Measured up from its underside, this lid of an oxygen valve covers an O-ring groove 19.5 to 23.5 mm in diameter in the body below and is held by four M3 screws on 17 x 26 mm. From below it takes a 13 mm tube whose 14.5 x 0.5 mm lip bears up at z = 15.7, and a 17.95 mm spring stack that seats up at z = 14.4, has arms rising 0.4 mm inside a radius of 8, and is held by a ring with an M19 x 0.75 thread from z = 0.4 to 3.4; a magnet ring with a 13.2 mm bore rests on its top at z = 17.5. Gas at 1 MPa lifts it with 434 N and the tube adds 470 N, at 5 to 50 °C, the housing around it leaves 25.4 x 36.5 mm up to z = 14 and a 25 mm bore above, and 2,000 are needed yearly.

About 900 N of lift goes into four screws, 226 N each, so a plate 10 mm thick carries them and a narrower boss holds the stack. It is milled from 316L, which suits oxygen and can be welded to the tube.

The plate is 24.8 x 34 mm with 4 mm corners and fits the housing's pocket. Screw heads 3 mm high end at z = 13, still inside it. The 21 mm boss rises to z = 17.5 and leaves 1.5 mm of wall round the 18 mm stack bore.

All bores open downwards, each smaller than the last: the M19 thread, 18 mm to the seat at z = 14.4, 16 mm to z = 15.7, then 13 mm for the tube. They can be cut in one set-up with the seal face, which keeps stack and tube on one axis. The 16 mm step gives the spring's arms room to rise. The tube's lip bears on a roof 1.8 mm thick.

The model, in CadQuery:

```python
"""Valve flange."""

import cadquery as cq

M19_FINE = (19, 0.75, 18.25)
M3_CLEAR = 3.4
CHAMBER_D = 16
SPACER_BORE = 18
SPACER_H = 8
LEAF_T = 0.2
LOWER_LEAF_Z = 6
SPACER_Z = LOWER_LEAF_Z + LEAF_T
UPPER_LEAF_Z = SPACER_Z + SPACER_H
STACK_TOP = UPPER_LEAF_Z + LEAF_T
CLAMP_TAP = 4.55
CLAMP_DRILL = 5.7
FLANGE_L, FLANGE_W, FLANGE_H, FLANGE_R = 24.8, 34, 10, 4
BOSS_D, BOSS_TOP, ROOF_Z = 21, 17.5, 15.7
FLANGE_SCREWS = (17, 26)
SLEEVE_D = 13

flange = (
    cq.Workplane("XY")
    .rect(FLANGE_L, FLANGE_W)
    .extrude(FLANGE_H)
    .edges("|Z")
    .fillet(FLANGE_R)
    .union(cq.Workplane("XY").circle(BOSS_D / 2).extrude(BOSS_TOP))
    .cut(cq.Workplane("XY").circle(M19_FINE[0] / 2).extrude(CLAMP_TAP))
    .cut(cq.Workplane("XY").circle(M19_FINE[2] / 2).extrude(CLAMP_DRILL))
    .cut(cq.Workplane("XY").circle(SPACER_BORE / 2).extrude(STACK_TOP))
    .cut(cq.Workplane("XY").circle(CHAMBER_D / 2).extrude(ROOF_Z))
    .cut(cq.Workplane("XY").circle(SLEEVE_D / 2).extrude(BOSS_TOP))
    .cut(
        cq.Workplane("XY")
        .rarray(*FLANGE_SCREWS, 2, 2)
        .circle(M3_CLEAR / 2)
        .extrude(FLANGE_H)
    )
)

result = flange
```
